Every cable of an underwater vehicle's control electronics passes through one end of a pressure pod. Please design that end, for 2,000 m of seawater, or 20 MPa.

The pod's tube is 140 mm outside and 110 mm inside at its mouth, with four M5 threads on a 126 mm circle. Eight connectors screw in from outside. Each has an M16 × 1.5 stem 14 mm long and a 19 mm hexagon, and its wires go on through to the inside.

An aluminium shelf 84 mm wide and 5 mm thick, with its top 22 mm below the pod's axis, will be welded to the inner face and carries all the electronics. The joint to the tube must hold when the pod is tested under vacuum as well as at depth. Four a year.

It's a thick disc with a spigot, turned from 6061-T6 bar and anodised. The flange is 33 mm and the spigot 18 mm, so 51 mm of metal spans the 110 mm mouth. As a simply supported plate it sees about 1.24 × 20 × (55 / 51)² = 29 MPa.

The connectors set the layout. A 19 mm hexagon measures 21.9 mm over its corners, so I space them 25 mm apart in staggered rows. Each hole takes 16 mm of thread, and a 14.5 mm bore leads the wires on.

That leaves 10.5 mm of metal between neighbours at the inner face, where the stress rises to about 29 × 25 / 10.5 = 69 MPa. Sound 6061-T6 yields at 276, but the shelf's weld softens the metal close to the lowest row, where it yields at only about 105. That is a margin of 1.5. It's what sets the flange: one of 22 mm would see 1.24 × 20 × (55 / 40)² × 25 / 10.5 = 112 MPa between the holes, and have no margin there at full depth. The cap must still be proved in a pressure chamber.

Two O-rings of 3 mm cord on the spigot seal the tube. Four M5 screws are enough, because the sea presses the cap home. Their counterbores are 18 mm deep, so that screws 25 mm long reach 10 mm into the tube.

The model, in CadQuery:

```python
"""Control pod cap. z runs along the pod's axis, from the flange's face on the tube into the pod; y points up, so the shelf lies toward -y."""

import cadquery as cq

SCREW_HOLE, SCREW_SEAT = 5.5, 9.5  # M5
SIGNAL_PLUG = 16  # thread
GLAND_PITCH, GLAND_STEM = 1.5, 14
D, BORE, CAP, SPIGOT, CIRCLE, SCREW = 140, 110, 33, 18, 126, 5
SOCKETS = [*((25 * k - 37.5, -10) for k in range(4)), (12.5, 34), (-12.5, 34), (25, 12), (-25, 12)]


def groove(d, z, cord):
    """An O-ring's groove in a shaft or spigot: a fifth of squeeze."""
    return (
        cq.Workplane("XY", origin=(0, 0, z - cord * 2 / 3))
        .circle(d / 2 + 1)
        .circle(d / 2 - 0.8 * cord)
        .extrude(cord * 4 / 3)
    )


spigot = BORE / 2 - 0.04
outside = cq.Workplane("XY", origin=(0, 0, -CAP))

# flange and spigot
piece = (
    outside.circle(D / 2).extrude(CAP)
    .faces("<Z or >Z").edges().chamfer(1)
    .copyWorkplane(cq.Workplane("XY"))
    .circle(spigot).extrude(SPIGOT)
    .faces(">Z").edges().chamfer(1)
)
for z in (4, 10):
    piece = piece.cut(groove(BORE, z, 3))

# sunk screws
piece = (
    piece.copyWorkplane(outside)
    .polarArray(CIRCLE / 2, 45, 360, 4).circle(SCREW_SEAT / 2).cutBlind(CAP + 2 * SCREW - 25)
    .copyWorkplane(outside)
    .polarArray(CIRCLE / 2, 45, 360, 4).circle(SCREW_HOLE / 2).cutBlind(CAP)
)

# sockets for the plugs
piece = (
    piece.copyWorkplane(outside)
    .pushPoints(SOCKETS).circle(SIGNAL_PLUG / 2).cutBlind(GLAND_STEM + 2)
    .copyWorkplane(outside)
    .pushPoints(SOCKETS).circle((SIGNAL_PLUG - GLAND_PITCH) / 2).cutBlind(CAP + SPIGOT)
)

result = piece
```
